- Block under a feed carriage that meets a hydraulic buffer at each end of the travel, if the limit sensors have failed to stop the drive.
- Datum: the carriage's underside (z = 0, down negative) and the line through both buffers (y = 0).
- Carriage: 20 mm thick, with two 13.5 mm holes on that line, 40 mm apart along the travel.
- Buffers: caps 25 mm across, centred at z -25. With both extended, their faces stand 7,070 mm apart. The carriage must travel 7,000 mm between them.
- Room: the bed's rail pad lies at z -45. A bearing block's side is 22.5 mm from the buffer line.
- Load: a buffer takes up to 620 J over 50 mm, so 620 / 0.05 = 12,400 N on average, from either side.
- One for each of 120 machines a year.

A solid block is the simplest thing that can take 12,400 N from either end. I saw it from 40 x 40 mm bright S235 bar, whose drawn faces need no milling, then drill and tap it.

- **Length, 70 mm:** the buffers' faces are 7,070 mm apart and the travel is 7,000 mm, so the difference is the block.
- **Height, 40 mm:** the buffer's cap reaches down to z -37.5, so its whole face lands on steel. Below, 5 mm remain over the rail pad.
- **Width, 40 mm:** it covers the cap and passes the bearing block's side line by 2.5 mm.
- **Pressure:** 12,400 N / 491 mm² = 25 MPa under the cap, which mild steel takes without hardening.
- **Threads:** two M12, 24 mm deep. The buffer pushes 25 mm below the carriage and tries to tip the block. That loads the screw nearer the blow with about 5,200 N, so they stand in line with the blow, 40 mm apart.

The part in CadQuery (millimetres):

```python
"""Striker."""

import cadquery as cq

PITCH = {3: 0.5, 4: 0.7, 5: 0.8, 6: 1, 8: 1.25, 10: 1.5, 12: 1.75, 16: 2, 30: 3.5}  # ISO 261 coarse
CORE = {3: 2.5, 4: 3.3, 5: 4.2, 6: 5, 8: 6.8, 10: 8.5, 12: 10.2, 16: 14, 30: 26.5}  # tap drills
STRIKER_L = 70
STOP_W = 40
STOP_H = 40


def tap(body, places, d, depth):
    """Blind threads under the top face, drilled two pitches deeper."""
    return (
        body.faces(">Z")
        .workplane(origin=(0, 0, 0))
        .pushPoints(places)
        .cboreHole(CORE[d], d, depth, depth + 2 * PITCH[d])
    )


STRIKER_HOLES = [(-20, 0), (20, 0)]

striker = cq.Workplane("XY", origin=(0, 0, -STOP_H)).box(
    STRIKER_L, STOP_W, STOP_H, centered=(True, True, False)
)
striker = tap(striker, STRIKER_HOLES, 12, 24)

result = striker
```
